The rating plate of a floor-standing welding positioner, fixed to the side of its column.

- It shows type, payload and supply data, to be read from about 2 m away, outside the cell's fence.
- The column's side is flat painted steel, 15 mm thick, and may be drilled from outside, but not right through, which would let dust in.
- A clear field 250 mm square is free for it.
- Weld spatter, grinding dust and wiping with solvent are normal. It must not rust or come loose, and nobody should be able to take it off with a common screwdriver.
- One per machine, 40 machines a year.

At 2 m the lettering has to be large, so I use much of the free field: a plate 175 mm square. Aluminium 5052 doesn't rust where spatter or a scratch breaks the paint, and 1.5 mm is stiff enough to lie flat between its corners. At 40 a year it is laser-cut, with no tool to pay for, then painted dark grey and engraved. A blank plate would show none of its data, so six lines give the type, the payload of 2000 kg and the supply: 400 V three-phase at 9 kW, and 24 V DC. To be read at 2 m, letters must be at least 10 mm high, a two-hundredth of the distance; these capitals are about 11.5 mm. They are cut through the paint, 0.2 mm into the metal, where solvent can't wipe them off, and show bright against the grey.

Screws could be undone, and pop rivets would need through holes. Grooved pins, 3 mm thick, are driven into blind holes from outside and hold by themselves. Four of them sit on a 155 mm square, 10 mm in from each edge, close enough to the corners to keep these from lifting. The plate's holes are 3.4 mm, so a small error in drilling the column doesn't matter, and the pins' heads still cover them. The corners are rounded to 8 mm so that they don't catch a cleaning rag.

The part in build123d (millimetres):

```python
"""Nameplate."""

from build123d import *

def grid_points(xs, ys):
    return [(x, y) for x in xs for y in ys]


def corner_points(width, height):
    return grid_points((-width / 2, width / 2), (-height / 2, height / 2))


NAMEPLATE = 175
NAMEPLATE_T = 1.5
RIVETS = corner_points(155, 155)
RIVET_D = 3
LETTERING = ["WELDING", "POSITIONER", "L-TYPE, 2 AXES", "PAYLOAD 2000 kg", "400 V 3~ 9 kW", "24 V DC"]
LETTER_SIZE, LINE_PITCH, ENGRAVING = 16, 24, 0.2  # font size, for capitals about 11.5 high; line spacing; depth in the metal


def holes(points, diameter):
    """Through holes along z; a tapped one is drawn at its major diameter."""
    with Locations(*points):
        Hole(diameter / 2)


with BuildPart() as plate:
    with BuildSketch():
        RectangleRounded(NAMEPLATE, NAMEPLATE, 8)
    extrude(amount=NAMEPLATE_T)
    holes(RIVETS, RIVET_D + 0.4)
    with BuildSketch(Plane.XY.offset(NAMEPLATE_T)):  # engraved after painting
        for k, line in enumerate(LETTERING):
            with Locations((0, ((len(LETTERING) - 1) / 2 - k) * LINE_PITCH)):
                Text(line, LETTER_SIZE)
    extrude(amount=-ENGRAVING, mode=Mode.SUBTRACT)

result = plate.part
```
